Between a servo motor's tube and its electronics sits a part that carries brake and rear bearing, taking 97 N radially, 225 N rearward and 3.2 N m. Its outside continues the tube's 80 mm square, which has 50 mm flats and corners hollowed to a 10 mm radius for the heads of the M6 mounting bolts. Rearward from the tube's end, seen from behind, it meets a 76.3 mm bore, M4 threads at (±35.5, ±21) and a 2 mm dowel at (16.5, 37.6); a 62 mm brake mounts forward from 5.5 mm by three M3 screws on a 55 mm circle from 90°, its leads pass at radius 26.5 mm and 30°, and a 16 x 4 mm conductor guide passes at y = -33.3. A 35 x 11 bearing starts at 10.5 mm, its retainer on three M3 screws on a 44 mm circle from 0°; a housing with a 73 mm bore, a dowel at (37.5, -13) and M4 screws at (±21, ±35.5) follows at 28.5 mm, a board on M3 screws at (±20, ±26.5) at 31.5 mm, and we need 6,000 a year.

Brake and bearing sit on opposite sides of one 3 mm web, so a single casting in A380, turned from both sides, keeps them on the tube's axis.

The front spigot is 76.27 mm across and 9 mm long. That length gives the lathe something to grip while it bores the bearing seat. The seat is 10.85 mm deep for an 11 mm bearing, so the ring stands 0.15 mm proud and the retainer clamps it instead of resting on the casting.

Four posts rise 3 mm above the rear face to carry the board. Their outsides are turned to 72.97 mm and also centre the next housing, which saves a separate spigot.

The tube's screws sit in open corner notches, reachable from behind before the next housing goes on. The long screw holes are cored, so little is left to drill. A window through the web lets the conductor guide pass with about 0.5 mm of play at its sides.

The part in CadQuery (millimetres):

```python
"""Brake housing.

Z runs rearward from the tube's end, and Y is up.
A station (..._AT) is counted from the motor's mounting face, 115.5 before the tube's end.
"""

import math
import cadquery as cq

FRAME = 80
LOBE = 25  # half the width of a flat side
SCALLOP_R = 10  # the hollow corners, which take the heads of the M6 mounting bolts
EDGE_R = 1.5
BRAKE_HOUSING_AT = 115.5
DRIVE_HOUSING_AT = 144
STOCK = 0.5  # on cast faces that are machined
SIDE_DRAFT = 0.5  # outside of the casting
CORE_DRAFT, ROOM_DRAFT = 2, 1.5  # of short cores and of the deep rooms
CAST_R, FLOOR_R = 1.2, 0.6  # inside corners of castings, upright and at floors
LEAD_IN = 0.5
FIT = 0.03  # play of a spigot, off the male part
M3, M4 = (3, 0.5), (4, 0.7)  # diameter, pitch
M4_CLEAR = 4.5
DRILL_POINT = 140
DOWEL_D = 2
DOWEL_HOLE = 4.5
DOWEL_PLAY = 0.03  # in the part that is put on
HUB_WALL = 3  # round a bearing
TUBE_REAR_BORE = 76.3
TUBE_DOWEL = (16.5, 37.6)
REAR_BEARING = (15, 35, 11, 21.4)  # 6202
REAR_BEARING_AT = 126
RETAINER_AT = REAR_BEARING_AT + REAR_BEARING[2]
BEARING_NIP = 0.15  # the rear bearing stands so far out of its seat, so that the retainer clamps it
BRAKE_AT = 121
BRAKE_D = 62
BRAKE_PCD = 55
BRAKE_SCREW_ANGLE = 90
OUTLET_R = 26.5
OUTLET_ANGLE = 30
BRAKE_HOUSING_L = DRIVE_HOUSING_AT - BRAKE_HOUSING_AT
HOUSING_WALL, WEB_T, BRAKE_RECESS = 2.5, 3, 0.8
HOUSING_PILOT_H, HOUSING_PILOT_WALL = 9, 3  # the lathe grips it to bore the bearing seat
REAR_LIP_D = 30
HOUSING_SCREW = (35.5, 21)
HOUSING_SEAT_AT = 137
HEAD_ROOM = 4.5  # round the pan heads in the corner notches
COVER_SCREW = (21, 35.5)
COVER_THREAD = 11
BOSS_R, SMALL_BOSS_R, DOWEL_BOSS_R = 4.1, 3.6, 2.5
POST, POST_THREAD = (20, 26.5), 7  # the posts that carry the boards
POST_PILOT = 73  # their outsides centre the drive housing
BRAKE_BOSS_H = 9.5
REAR_DOWELS = [(37.5, -13), (-1, 37.5)]
RETAINER_PCD = 44
RETAINER_THREAD = 7
PHASE_D, PHASE_PITCH = 2.5, 5.6
PHASE_Y = -33.3
GUIDE_WALL = 1
GUIDE_PLAY, WINDOW_PLAY = 0.03, 0.5  # round the pins, and round the guide in the brake housing's web
DRIVE_WALL = 1.8
CONTROL_AT = 147


def polar(radius, angle):
    return radius * math.cos(math.radians(angle)), radius * math.sin(math.radians(angle))


def turned(point, angle):
    """A corner (x, y) or (x, y, radius), turned about the shaft."""
    c, s = polar(1, angle)
    return (point[0] * c - point[1] * s, point[0] * s + point[1] * c, *point[2:])


def around(points, count):
    return [turned(p, 360 * k / count) for k in range(count) for p in points]


def corners(point):
    return [(sx * point[0], sy * point[1]) for sx, sy in ((1, 1), (-1, 1), (-1, -1), (1, -1))]


def lean(depth, angle=CORE_DRAFT):
    return depth * math.tan(math.radians(angle))


def at(z, way=1):
    """A workplane at z that looks rearward (1) or forward (-1)."""
    return cq.Workplane(cq.Plane((0, 0, z), (1, 0, 0), (0, 0, way)))


def round_off(sketch, points):
    """Rounds the sketch's corners at (x, y, radius)."""
    for x, y, radius in points:
        sketch = sketch.reset().vertices(cq.selectors.NearestToPointSelector((x, y, 0))).fillet(radius)
    return sketch.reset()


def outline(points):
    """A face through corners (x, y, radius)."""
    return round_off(cq.Sketch().polygon([p[:2] for p in [*points, points[0]]]), points)


def revolved(points):
    """A round piece, from its (radius, z) half section."""
    return cq.Workplane("XZ").polyline(points).close().revolve(360, (0, 0, 0), (0, 1, 0))


def drafted(sketch, z, height, angle):
    """A section drawn out along Z; with a positive angle it narrows on the way."""
    return at(z).placeSketch(sketch).extrude(height, taper=angle)


def cones(points, r0, r1, z0, z1):
    """Upright cones, of radius r0 at z0 and r1 at z1."""
    cone = cq.Solid.makeCone(r0, r1, z1 - z0)
    return at(z0).pushPoints(points).eachpoint(lambda loc: cone.moved(loc), True)


def frame_corners():
    """The body's section: a square with four scalloped corners."""
    side = FRAME / 2
    return around([(side, LOBE, EDGE_R), (LOBE, LOBE, SCALLOP_R), (LOBE, side, EDGE_R)], 4)


def rounded(points, width, height, radius):
    return cq.Sketch().push(points).rect(width, height).reset().vertices().fillet(radius).reset()


def corner_cuts(screw, room):
    """The four open corners that leave room round the heads of mirrored screws."""
    size = FRAME / 4
    return rounded(corners((screw[0] - room + size / 2, screw[1] - room + size / 2)), size, size, room)


def blind_depth(thread, depth):
    """How deep a tapped hole is drilled at full diameter."""
    return depth + 3 * thread[1]


def drilled(d, depth, thread=None, mouth=0.2):
    """A blind hole from z = 0 down, with its drill point; if it is tapped, depth is the thread's."""
    core, deep = (d - thread[1], blind_depth(thread, depth)) if thread else (d, depth)
    point = core / 2 / math.tan(math.radians(DRILL_POINT / 2))
    below = [(core / 2, -depth), (core / 2, -deep)] if thread else []
    return revolved([(0, 0), (d / 2 + mouth, 0), (d / 2, -mouth), (d / 2, -depth), *below, (0, -deep - point)]).val()


def facing(points, way):
    """Places (x, y) in the coordinates of a workplane that looks rearward (1) or forward (-1)."""
    return [(x, way * y) for x, y in points]


BRAKE_SCREWS = around([polar(BRAKE_PCD / 2, BRAKE_SCREW_ANGLE)], 3)
RETAINER_SCREWS = around([(RETAINER_PCD / 2, 0)], 3)
OUTLET = polar(OUTLET_R, OUTLET_ANGLE)


def spigot_profile(d, face, way, height):
    """A turned spigot and the face behind it, from the spigot's end outward."""
    end = face + way * height
    return [(d / 2 - LEAD_IN, end), (d / 2, end - way * LEAD_IN), (d / 2, face), (FRAME * 0.7, face)]


def outside(profile):
    """All that a turned spigot profile takes away."""
    return revolved([*profile, (profile[-1][0], profile[0][1])])


def inside(profile):
    """All that a bored profile takes away."""
    return revolved([*profile, (0, profile[-1][1]), (0, profile[0][1])])


BRAKE_SEAT = BRAKE_AT - BRAKE_HOUSING_AT
WEB_BACK = BRAKE_SEAT + WEB_T
BEARING_SEAT = REAR_BEARING_AT - BRAKE_HOUSING_AT
HUB_END = RETAINER_AT - BEARING_NIP - BRAKE_HOUSING_AT
SCREW_SEAT = HOUSING_SEAT_AT - BRAKE_HOUSING_AT
POST_END = CONTROL_AT - BRAKE_HOUSING_AT
COVER_THREAD_END, POST_THREAD_END = BRAKE_HOUSING_L - COVER_THREAD, POST_END - POST_THREAD
GUIDE_R = PHASE_D / 2 + GUIDE_PLAY + GUIDE_WALL  # the outside of a pin's trough


def phase_window():
    """The way of the conductor guide through the web."""
    return rounded([(0, PHASE_Y + 0.5)], 2 * (PHASE_PITCH + GUIDE_R + WINDOW_PLAY), 2 * (GUIDE_R + WINDOW_PLAY) + 1, GUIDE_R)


def rear_room():
    """The section of the room for bearing and encoder, between the screw notches and the posts."""
    side, notch_r = FRAME / 2 - HOUSING_WALL, HEAD_ROOM + DRIVE_WALL
    notch_x, notch_y = HOUSING_SCREW[0] - notch_r, HOUSING_SCREW[1] - notch_r
    post_x, post_y = POST[0] - BOSS_R, POST[1] - BOSS_R
    quarter = [
        (side, notch_y, CAST_R),
        (notch_x, notch_y, notch_r),
        (notch_x, post_y, CAST_R),
        (post_x, post_y, BOSS_R),
        (post_x, side, CAST_R),
    ]
    half = quarter + [(-x, y, r) for x, y, r in reversed(quarter)]
    room = outline(half + [(-x, -y, r) for x, y, r in half])
    # the dowel's boss
    x, y, size = REAR_DOWELS[0][0] - DOWEL_BOSS_R, REAR_DOWELS[0][1] + DOWEL_BOSS_R, 4 * DOWEL_BOSS_R
    room = room.push([(x + size / 2, y - size / 2)]).rect(size, size, mode="s")
    return round_off(room, [(x, y, 1), (side, y, CAST_R), (x, -notch_y, CAST_R)])


def brake_housing_casting():
    top, pilot, front = BRAKE_HOUSING_L + STOCK, TUBE_REAR_BORE / 2, BRAKE_SEAT - BRAKE_RECESS
    hub, bore, lip = REAR_BEARING[1] / 2 + HUB_WALL, REAR_BEARING[1] / 2 - STOCK, REAR_LIP_D / 2 - STOCK
    ring = pilot - HOUSING_PILOT_WALL

    def boss(points, r, z0, z1):
        return cones(points, r + lean(z1 - z0), r, z0, z1)

    brake_room = inside([(ring, -HOUSING_PILOT_H), (ring - lean(front + HOUSING_PILOT_H), front)]).faces(">Z").edges().fillet(FLOOR_R)
    room = drafted(rear_room(), top, WEB_BACK - top, ROOM_DRAFT).faces("<Z").edges().fillet(FLOOR_R)
    housing = (
        drafted(outline(frame_corners()), -STOCK, top + STOCK, SIDE_DRAFT)
        .union(revolved([(0, -HOUSING_PILOT_H), (pilot + STOCK - 0.2, -HOUSING_PILOT_H), (pilot + STOCK, -STOCK), (0, -STOCK)]))
        .cut(brake_room)  # room for the brake
        .cut(room)  # room for bearing and encoder
        .union(boss([(0, 0)], hub, WEB_BACK, HUB_END + STOCK))
        .union(boss(RETAINER_SCREWS, SMALL_BOSS_R, WEB_BACK, HUB_END + STOCK))
        .union(boss(BRAKE_SCREWS, SMALL_BOSS_R - 0.4, WEB_BACK, BRAKE_SEAT + BRAKE_BOSS_H))
    )
    webs = housing.faces("|Z").filter(lambda f: abs(f.Center().z - WEB_BACK) < 0.01).vals()
    feet = [e for web in webs for wire in web.innerWires() for e in wire.Edges()]
    return (
        housing.newObject(feet)
        .fillet(FLOOR_R)
        .union(boss(corners(POST), BOSS_R - 0.3, top, POST_END + STOCK))
        .cut(inside([(bore + 0.2, HUB_END + STOCK), (bore - 0.25, BEARING_SEAT + STOCK), (lip + 0.2, BEARING_SEAT + STOCK), (lip - 0.2, front)]))
        .cut(drafted(corner_cuts(HOUSING_SCREW, HEAD_ROOM - 0.2), SCREW_SEAT, top - SCREW_SEAT, -CORE_DRAFT))
        .cut(cones(corners(HOUSING_SCREW), M4_CLEAR / 2 - 0.1, M4_CLEAR / 2 + 0.3, -STOCK, SCREW_SEAT))  # cored screw holes
        .cut(cones(corners(COVER_SCREW), 2.5, 2.05, -STOCK, COVER_THREAD_END))  # the bosses are cored up to their threads
        .cut(cones(corners(COVER_SCREW), 1.25, 1.55, COVER_THREAD_END, top))
        .cut(cones(corners(POST), 2.9, 2.05, -HOUSING_PILOT_H, POST_THREAD_END))
        .cut(drafted(phase_window(), WEB_BACK, -WEB_BACK - HOUSING_PILOT_H, -ROOM_DRAFT))
    )


HOUSING_FRONT = spigot_profile(TUBE_REAR_BORE - FIT, 0, -1, HOUSING_PILOT_H)
HOUSING_BACK = spigot_profile(POST_PILOT - FIT, BRAKE_HOUSING_L, 1, POST_END - BRAKE_HOUSING_L)
HOUSING_BRAKE_SEAT = [(BRAKE_D / 2 + 0.35, BRAKE_SEAT - BRAKE_RECESS), (BRAKE_D / 2 + 0.05, BRAKE_SEAT - BRAKE_RECESS + 0.3), (BRAKE_D / 2 + 0.05, BRAKE_SEAT), (REAR_LIP_D / 2, BRAKE_SEAT)]
HOUSING_BEARING_BORE = [(REAR_BEARING[1] / 2 + LEAD_IN, HUB_END), (REAR_BEARING[1] / 2, HUB_END - LEAD_IN), (REAR_BEARING[1] / 2, BEARING_SEAT), (REAR_LIP_D / 2, BEARING_SEAT)]
HUB_FACE_R = RETAINER_PCD / 2 + SMALL_BOSS_R + 0.6

housing = (
    brake_housing_casting()
    .cut(outside(HOUSING_FRONT))
    .cut(outside(HOUSING_BACK))
    .cut(inside([*HOUSING_BRAKE_SEAT, *HOUSING_BEARING_BORE[::-1], (HUB_FACE_R, HUB_END), (HUB_FACE_R, HUB_END + 1)]))
    .cut(at(POST_END).rect(2 * FRAME, 2 * FRAME).extrude(5))
)
for z, points, way, hole in (
    (HUB_END, RETAINER_SCREWS, 1, drilled(M3[0], RETAINER_THREAD, M3)),
    (BRAKE_HOUSING_L, REAR_DOWELS[:1], 1, drilled(DOWEL_D, DOWEL_HOLE)),
    (0, [TUBE_DOWEL], -1, drilled(DOWEL_D + DOWEL_PLAY, DOWEL_HOLE)),
):
    housing = housing.copyWorkplane(at(z, way)).pushPoints(facing(points, way)).cutEach(lambda loc: hole.moved(loc), True)
for z, points, way, d, depth in (
    (BRAKE_HOUSING_L, corners(COVER_SCREW), 1, M4[0], COVER_THREAD),
    (POST_END, corners(POST), 1, M3[0], POST_THREAD),
    (BRAKE_SEAT, BRAKE_SCREWS, -1, M3[0], BRAKE_BOSS_H),
    (BRAKE_SEAT, [OUTLET], -1, M4_CLEAR, WEB_T),
):
    housing = housing.copyWorkplane(at(z, way)).pushPoints(facing(points, way)).cskHole(d, d + 0.4, 90, depth)

result = housing
```
